This conductor takes one pole of a 400 A service from the incoming cable's lug to an upright riser. Datum (mm): x from the riser's axis, z forward from the insulating seat it lies on; y = 0 is its middle.

- Riser: 40 wide, rear face at z = 25, two M6 studs at x = 0, y = ±10.
- Lug: 50 wide, centred at x = 226.5 on z = 5, clamped by two M10 studs 25.4 apart along x, which this part carries.
- Seat: grooves 41 wide, from x = 48 to 72 and from 146.5 to 197.5, with M8 inserts at x = 60 and 185.5.
- The opposite pole's riser crosses at x = 120, rear face at z = 25. Keep 19 of air to it.
- The earthed back lies at z = -20.
- 400 A continuous. In a fault of 220 kA peak, the next bus, 95 away in y, pushes with 102 kN/m.
- 3,000 a year.

Flat copper bar of 40 x 5 mm carries 400 A at 2.0 A/mm², and at 2.6 beside the 9 mm screw holes. Its front face lies at z = 5, 20 mm behind the opposite riser, so it can pass there bare.

To reach its own riser it steps forward by 20 mm at 45°. The bend begins at x = 20.9, just clear of the riser's edge at x = 20.

The fault pushes the bar edgewise, where it is stiff. Between the two grooves 74.5 mm are free: 102 x 74.5² / 8 = 71,000 N mm on 1,333 mm³, or 53 MPa. The step itself sees more at the corner of the current loop and may take a slight set; I accept that after such a fault.

The bar is cut, offset in a press, then drilled, so that the holes don't wander with the bends: two of 7 mm for the riser, two of 9 mm for the seat's screws, two of 10 mm for pressed-in studs. It is tinned for its joint with aluminium.

CAD program (OpenSCAD, mm):

```openscad
// Cross bus A. Here x runs from the cabinet's left side: the riser's axis, x = 0 in the brief, lies at x = 250.5.

$fn = 96;

SIDES = [-1, 1];
CLEAR_8 = 9;
SEAM_LEFT = 210;
SEAM_RIGHT = 411;
METER_X = (SEAM_LEFT + SEAM_RIGHT) / 2;
BUS_W = 40;
BUS_T = 5;  // inside bend radii are one thickness
BUS_STAND = 20;
BUS_HOLE = 7;
BUS_KNEE = 23;
LINE_STUD = 10;
LUG_A_X = 477;
SADDLE_X = METER_X;  // seat screw halfway between the two risers
BUS_SCREW_BACK = 41;  // from a lug to the screw beside it
BUS_SCREW_AT = [SADDLE_X, LUG_A_X - BUS_SCREW_BACK];
RISER_W = 40;
RISER_AT = 60;
RISER_STAND = 45;
LAP_STUDS = 20;
LINE_LUG_W = 50;
LINE_LUG_STUDS = 25.4;

riser = METER_X - RISER_AT;
rise = RISER_STAND - BUS_STAND - BUS_T;
knee = riser + BUS_KNEE;
eps = 0.01;

function arc(c, r, a0, a1, n = $fn / 8) =
    [for (i = [0:n]) let (a = a0 + (a1 - a0) * i / n) c + r * [cos(a), sin(a)]];

// Section in (x, z): two flats joined by a 45 degree slope.
module bent(x0, x1, t, r) {
    upper = [knee - r * tan(22.5), rise - r];
    lower = [knee + rise + (r + t) * tan(22.5), r + t];
    polygon(concat(
        [[x0, rise]],
        arc(upper, r, 90, 45),
        arc(lower, r + t, 225, 270),
        [[x1, 0], [x1, t]],
        arc(lower, r, 270, 225),
        arc(upper, r + t, 45, 90),
        [[x0, rise + t]]
    ));
}

module holes(spots, d, z = 0) {
    for (p = spots)
        translate([p[0], p[1], z - eps])
            cylinder(d = d, h = BUS_T + 2 * eps);
}

difference() {
    rotate([90, 0, 0])
        linear_extrude(BUS_W, center = true)
            bent(riser - RISER_W / 2, LUG_A_X + LINE_LUG_W / 2, t = BUS_T, r = BUS_T);

    holes([for (j = SIDES) [riser, j * LAP_STUDS / 2]], BUS_HOLE, rise);
    holes([for (i = SIDES) [LUG_A_X + i * LINE_LUG_STUDS / 2, 0]], LINE_STUD);
    holes([for (x = BUS_SCREW_AT) [x, 0]], CLEAR_8);
}
```
